- Links the magnet ring of an outer-rotor joint motor to its central shaft.
- Datum: the rear face of the rotor's rear bearing; depths rearwards.
- Bearing: 6 mm bore, depth −3 to 0. The disc runs in it; a wave washer, 6.1 × 8, fills depth 0 to 0.4.
- Shaft: 12-tooth spline, 4.8 mm over the tips and 4.2 at the roots, depth −3.4 to 3.1.
- Steel magnet ring: 63.0 bore, seat from depth 0.4 to 1.9.
- Coil ends: up to radius 28, back to depth 0.75.
- Planet carrier: 32 mm across, its face at 1.1, with a 10 mm bore round the bearing.
- Fixed wall: depth 3.4, outside radius 18.
- Encoder magnet: 6 × 2, rear face at 5.2.
- 2.1 N m at peak, 2,560 rpm. Low inertia.
- The magnets pull hard during fitting; the rotor must be let down under control.
- Quantity: 1,500 a year.

Low inertia asks for a light disc, so I take 7075-T6, turned, milled and broached. Sleeve, rim and bore are turned in one chucking, so the magnets run true to the bearing.

The rim sits at 0.4, but a flat plate there would hit the coils at 0.75. The web is dished 1 mm rearwards: 1.5 mm thick, 0.65 mm behind the coils and 0.5 mm before the fixed wall.

Six windows leave spokes 4.5 mm wide. At peak each carries 2,100 / (6 × 30) = 12 N at the rim, under 45 MPa at its root.

The sleeve is 5.98 mm outside with a wall of only 0.58 mm. A pressed spline would swell it, so the spline has play there and grips only behind the bearing. The rim is 0.03 mm oversize in radius, to press into the ring.

A pocket behind the shaft centres the encoder magnet. Three M3 threads at radius 8 take jack screws that push on the carrier.

The model, in CadQuery:

```python
"""Rotor disc. z points forward along the axis: the brief's depth 0 is z = -17.8, and a depth d lies at z = -17.8 - d."""

from math import acos, asin, cos, degrees, pi, radians, sin, tan
import cadquery as cq

PLAY, SLIP = 0.02, 0.05  # radial: a glue line, and what slides on by hand
REAR_BEARING = (6, 10, 3)
FIT = 0.005  # radial; the sleeve is two of these under the bearing's bore, close to f6
SLEEVE_R = REAR_BEARING[0] / 2 - 2 * FIT
LIP_REAR_T = 0.5
POST_Z = -14.3
REAR_BEARING_Z = POST_Z - LIP_REAR_T - REAR_BEARING[2]
WAVE = (6.1, 8, 0.4)
MODULE, PRESSURE_ANGLE, SHIFT, THINNING = 0.4, 20, 0.5, 0.016
SUN_TEETH = 12
SUN_ROOT_R = MODULE * (SUN_TEETH / 2 + SHIFT - 1.25)
SPLINE_Z = POST_Z - 0.1
SPLINE_R = 2.4
GRIP_Z, SPLINE_FIT = -18.6, 0.01  # the spline is pressed only behind the rear bearing; under it, it has play and is bonded
DISC_R = 31.5
DISC_PRESS = 0.03
RIM_Z, RIM_REAR_Z, RIM_IN_R, DISH, DISH_BLEND, DISC_HUB_R = -18.2, -19.7, 29.7, 1, 0.5, 4.5
DISC_Z, DISC_REAR_Z = RIM_Z - DISH, RIM_REAR_Z - DISH
JACK_R, JACK_ANGLES, JACK_THREAD = 8, (30, 150, 270), 3  # screws in these let the rotor down on the carrier, and lift it, against the magnets' pull
SPOKES, SPOKE_W, WINDOW_IN, WINDOW_OUT, WINDOW_CORNER = 6, 4.5, 11, 27.5, 3.2
SENSE_MAGNET, SENSE_Z, CUP_R = (6, 2), -21, 4.4
WAVE_Z = REAR_BEARING_Z - WAVE[2]
CUP_Z, DISC_BORE_R, RIM_R = SENSE_Z - SENSE_MAGNET[1] + 0.3, SUN_ROOT_R + PLAY, DISC_R + DISC_PRESS
DISC_FRONT = [(SLEEVE_R, SPLINE_Z, 0.2), (SLEEVE_R, WAVE_Z), (DISC_HUB_R, WAVE_Z), (DISC_HUB_R, DISC_Z, -DISH_BLEND)]
DISC_RIM = [(RIM_IN_R, DISC_Z, -DISH_BLEND), (RIM_IN_R, RIM_Z), (RIM_R, RIM_Z, 0.2)]
DISC_REAR = [(CUP_R, CUP_Z, 0.2), (CUP_R, DISC_REAR_Z, -0.5), (RIM_R - DISH, DISC_REAR_Z), (RIM_R, RIM_REAR_Z)]
DISC_CUP = [(SENSE_MAGNET[0] / 2 + SLIP, CUP_Z, 0.2), (SENSE_MAGNET[0] / 2 + SLIP, SENSE_Z), (DISC_BORE_R, SENSE_Z)]


def polar(r, angle):
    return (r * cos(radians(angle)), r * sin(radians(angle)))


def half_section(corners):
    """The face that a turned piece is revolved from."""
    section = cq.Sketch().polygon([c[:2] for c in [*corners, corners[0]]])
    for r, z, size in (c for c in corners if len(c) == 3):
        section.reset().vertices(cq.selectors.NearestToPointSelector((r, z, 0)))
        section.chamfer(size) if size > 0 else section.fillet(-size)
    return section.reset()


def rotor_window():
    apex = SPOKE_W / 2 / sin(pi / SPOKES)
    inner_y = (WINDOW_IN - apex) * tan(pi / SPOKES)
    x, y = polar(WINDOW_OUT, 180 / SPOKES - degrees(asin(SPOKE_W / 2 / WINDOW_OUT)))
    return (
        cq.Workplane("XY", origin=(0, 0, DISC_REAR_Z))
        .moveTo(WINDOW_IN, -inner_y)
        .lineTo(x, -y)
        .threePointArc((WINDOW_OUT, 0), (x, y))
        .lineTo(WINDOW_IN, inner_y)
        .close()
        .extrude(DISC_Z - DISC_REAR_Z)
        .edges("|Z")
        .fillet(WINDOW_CORNER)
    )


def tooth_half_angle(r, teeth, shift, thinning):
    """Half the angle, in degrees, that an involute tooth fills at radius r."""
    pressure = radians(PRESSURE_ANGLE)
    pitch_r = MODULE * teeth / 2
    roll = acos(min(1, pitch_r * cos(pressure) / r))
    thickness = MODULE * (pi / 2 + 2 * shift * tan(pressure)) - thinning
    return degrees(thickness / 2 / pitch_r + tan(pressure) - pressure - tan(roll) + roll)


def gear_outline(teeth, shift, root_r, tip_r, thinning):
    """Involute teeth, the first on +x; a ring gear's gaps have the same outline."""
    start_r = max(root_r, MODULE * teeth / 2 * cos(radians(PRESSURE_ANGLE)))
    flank = [(r, tooth_half_angle(r, teeth, shift, thinning)) for r in (start_r, (2 * start_r + tip_r) / 3, tip_r)]
    pitch = 360 / teeth
    foot = flank[0][1] if start_r == root_r else 0.39 * pitch

    def point(r, angle):
        return cq.Vector(*polar(r, angle))

    def flank_edges(side):
        edges = [cq.Edge.makeThreePointArc(*[point(r, side * half) for r, half in flank])]
        if start_r > root_r:
            angle = side * flank[0][1]
            edges.append(cq.Edge.makeTangentArc(point(start_r, angle), point(-1, angle), point(root_r, side * foot)))
        return edges

    tooth = [
        *flank_edges(-1)[::-1],
        cq.Edge.makeThreePointArc(*[point(tip_r, side * flank[2][1]) for side in (-1, 0, 1)]),
        *flank_edges(1),
        cq.Edge.makeThreePointArc(*[point(root_r, a) for a in (foot, pitch / 2, pitch - foot)]),
    ]
    turns = [cq.Location(cq.Vector(0, 0, 0), cq.Vector(0, 0, 1), k * pitch) for k in range(teeth)]
    return cq.Wire.assembleEdges([edge.moved(turn) for turn in turns for edge in tooth])


def spline_hole(play, rear_z, front_z):
    """The hole for the sun's teeth, which are cut down to a spline: play on their tips and flanks, or a press if it is negative."""
    outline = gear_outline(SUN_TEETH, SHIFT, SUN_ROOT_R, SPLINE_R + play, THINNING - play)
    hole = cq.Solid.extrudeLinear(outline, [], cq.Vector(0, 0, front_z - rear_z))
    return cq.Workplane(obj=hole).translate((0, 0, rear_z))


section = half_section([(DISC_BORE_R, SPLINE_Z), *DISC_FRONT, *DISC_RIM, *DISC_REAR[::-1], *DISC_CUP])
jack_holes = (
    cq.Workplane("XY", origin=(0, 0, DISC_REAR_Z))
    .pushPoints([polar(JACK_R, a) for a in JACK_ANGLES])
    .circle(JACK_THREAD / 2)
    .extrude(DISC_Z - DISC_REAR_Z)
)

disc = (
    cq.Workplane("XZ")
    .placeSketch(section)
    .revolve(360, (0, 0, 0), (0, 1, 0))
    .cut(spline_hole(-SPLINE_FIT, SENSE_Z, GRIP_Z))
    .cut(spline_hole(SPLINE_FIT, GRIP_Z, SPLINE_Z))
    .cut(jack_holes)
)
window = rotor_window()
for k in range(SPOKES):
    disc = disc.cut(window.rotate((0, 0, 0), (0, 0, 1), k * 360 / SPOKES))

result = disc
```
